- Closes the lowest bay at the back of a robot's column, where the mains supplies stand, and holds the sockets. Two a year.
- Datum: middle of the column on the base plate; x across, z up.
- Column: 284 wide over its sides, M4 threads at x = ±130, z = 23 and 144.
- Above it a 5 mm thick panel begins at z = 164.5, and the two should look like one surface.
- Mains inlet C14 at (-70, 114): body 27.4 x 47.4, M3 ears 40 apart.
- Two M20 sockets, with flanges up to 26 across, at (45, 84) and (80, 84).
- Protective earth: a lug with its own M4 screw at (-15, 89), on the inside.
- Plugs are pushed in and tugged daily. Visitors can touch the outside.

Mains terminals lie behind it, and people pull at its plugs, so I want metal with an earth of its own. It is laser-cut from 5052-H32 aluminium, 5 thick to lie flush with the panel above. That thickness also gives the M4 earth screw 5 mm of thread, so no loose nut is in the earth path.

The plate is 284 x 163 and leaves 0.5 to the base and 1 mm to the next panel. Four 4.5 holes take its screws.

The inlet's opening has 2 mm corners. The socket holes are 20.5 across, and at 35 apart their flanges leave 9 mm between them. Small holes are drilled after cutting.

It is painted black, but the land round the earth hole stays bare, as paint there would insulate the lug.

CAD program (CadQuery, mm):

```python
"""Mains plate. Closes the supplies' bay, and has an earth wire of its own.

Here y is the height above the floor, and the base plate's top lies at y = DECK = 161. z = 0 is the outer face; seen from outside, x runs to the left.
"""

import cadquery as cq

CLEAR = {1.6: 1.8, 2: 2.4, 2.5: 2.9, 3: 3.4, 4: 4.5, 5: 5.5, 6: 6.6, 8: 9, 12: 12.5}
CASTOR_H = 155
BASE_T = 6
DECK = CASTOR_H + BASE_T
BAR = 20
FOOT_X = 130
CHEST_X = 178
SHEET, PANEL = 2, 5
PANEL_SCREWS = [(FOOT_X, 184), (FOOT_X + 2, 682), (CHEST_X, 883), (CHEST_X, 1112)]
REAR_SEAMS, SEAM = (325, 940), 0.5  # the rear panel lies between two fixed metal plates, which carry all that is wired
REAR_SCREWS = [*PANEL_SCREWS, (FOOT_X, 305), (FOOT_X, 360), (CHEST_X, 958)]
INLET_AT, LAN_AT, REMOTE_AT, BOND_AT = (-70, 275), (45, 245), (80, 245), (-15, 250)


def panel_screws(spots, low, top):
    return [(i * x, z) for x, z in spots for i in (-1, 1) if low < z < top]


MAINS_SPAN = (DECK + SEAM, REAR_SEAMS[0] - SEAM)
INLET_CUT = (28, 48)
INLET_EARS = 20
M20_HOLE = 20.5
INLET_SCREWS = [(INLET_AT[0] + x, INLET_AT[1]) for x in (-INLET_EARS, INLET_EARS)]

# IEC 60320 C14 inlet
inlet = (
    cq.Workplane("XY")
    .box(*INLET_CUT, PANEL, centered=(True, True, False))
    .edges("|Z")
    .fillet(2)
    .translate((*INLET_AT, 0))
)

width = 2 * (FOOT_X + BAR / 2 + SHEET)
height = MAINS_SPAN[1] - MAINS_SPAN[0]

plate = (
    cq.Workplane("XY")
    .box(width, height, PANEL, centered=(True, False, False))
    .translate((0, MAINS_SPAN[0], 0))
    .cut(inlet)
    .pushPoints(panel_screws(REAR_SCREWS, *MAINS_SPAN))
    .circle(CLEAR[4] / 2)
    .cutBlind(PANEL)
    .pushPoints(INLET_SCREWS)
    .circle(CLEAR[3] / 2)
    .cutBlind(PANEL)
    .pushPoints([LAN_AT, REMOTE_AT])
    .circle(M20_HOLE / 2)
    .cutBlind(PANEL)
    .pushPoints([BOND_AT])
    .circle(4 / 2)
    .cutBlind(PANEL)
)

result = plate
```
